Soft pads on a welding clamp's jaw press the panel without marking it. Each pad is a polyurethane moulding, 26 × 18 × 5 mm with 3 mm corner radii, and needs a stiff insert that the plastic bonds to and the screws can pull on.

Take the centre of the pad's back as datum. Two M3 countersunk screws, 12 mm apart along the pad, enter from the gripping side into the jaw plate. Their heads are 6.7 mm across and 1.9 high. At least 1.5 mm of plastic must remain over the insert on the gripping side, and 1 mm round its edge. The insert's back lies bare against the jaw plate.

A pad takes 2.3 kN when clamping, and 12 kN as a static limit. Two pads per clamp make 2,000 inserts a year.

Pressing is no trouble for steel here: 12 kN over the insert's 23 × 15 mm, less the countersinks, is about 45 MPa. What counts is a firm seat for the screws and a surface that bonds. Mild steel S235 does both once it is phosphated and primed, and it is cheap to laser-cut from 3 mm sheet.

At 3 mm thick, the insert leaves 2 mm of polyurethane to grip with. Its outline leaves 1.5 mm of plastic all round, with 1.5 mm corner radii that follow the pad's own.

The two 3.4 mm holes are countersunk to 6.8 mm, so the heads sit in steel, below the gripping face. The countersink is 1.7 mm deep and leaves 1.3 mm of straight hole beneath it. The soft plastic is never clamped, so the screws stay tight.

The part in CadQuery (millimetres):

```python
"""Pad core. The origin is the centre of the pad's gripping face; z runs toward the pad's back, the brief's datum, at z = 5."""

import cadquery as cq

CLEARANCE = {2: 2.4, 2.5: 2.9, 3: 3.4, 5: 5.5, 6: 6.6, 8: 9}
PAD_SIZE = (26, 18, 5)
PAD_R = 3
PAD_SCREW_PITCH = 12
PAD_FACE, PAD_WALL, PAD_SINK = 2, 1.5, 6.8  # polyurethane over and round the steel core; the countersinks

PAD_CORE_T = PAD_SIZE[2] - PAD_FACE

core = (
    cq.Workplane("XY", origin=(0, 0, PAD_FACE))
    .rect(PAD_SIZE[0] - 2 * PAD_WALL, PAD_SIZE[1] - 2 * PAD_WALL)
    .extrude(PAD_CORE_T)
    .edges("|Z")
    .fillet(PAD_R - PAD_WALL)
    .faces("<Z")
    .workplane(origin=(0, 0, PAD_FACE))
    .pushPoints([(along * PAD_SCREW_PITCH / 2, 0) for along in (-1, 1)])
    .cskHole(CLEARANCE[3], PAD_SINK, 90)  # the screws seat in it
)

result = core
```
